- Passes a locknut's clamping force to the inner ring of a ball screw's lower thrust bearing, and turns with the screw at up to 960 rpm.
- Datum: lower face of that inner ring, 12 bore and about 17 outside.
- The 12 mm journal is threaded M12 × 1 from 8 to 21 below the datum.
- The bearing's housing ends 8.3 below the datum. Its hole there is 23 wide.
- The locknut is 19 square, about 24 over its corners, and 8 high. It must turn freely below the housing.
- Axial load: up to 2.25 kN from the drive, besides the nut's preload.
- One for each machine, 150 a year.

The nut's corners don't pass the 23 mm hole, so something narrower has to reach out of the housing. A plain ring does it, turned from 303 stainless bar.

Its length is 10. That brings the nut 1.7 clear of the housing, while all 8 mm of the nut still sit on thread. The 12.2 bore slides over the thread, and the outside of 16 stays on the inner ring's face, with 3.5 of air to the housing.

The section is π/4 × (16² − 12.2²) = 84 mm², so 2.25 kN gives 27 MPa. Parallel ends matter more than strength, because a skewed face would bend the journal as the nut is tightened. The second face is therefore cut in a collet after parting off.

CAD program (CadQuery, mm):

```python
"""Spacer. Origin in the middle of its lower end, on the locknut; its upper end, at z = 10, lies on the brief's datum."""

import cadquery as cq

SPACER_D = 16
SPACER_BORE = 12.2
SPACER_L = 10

result = cq.Workplane("XY").circle(SPACER_D / 2).circle(SPACER_BORE / 2).extrude(SPACER_L)
```
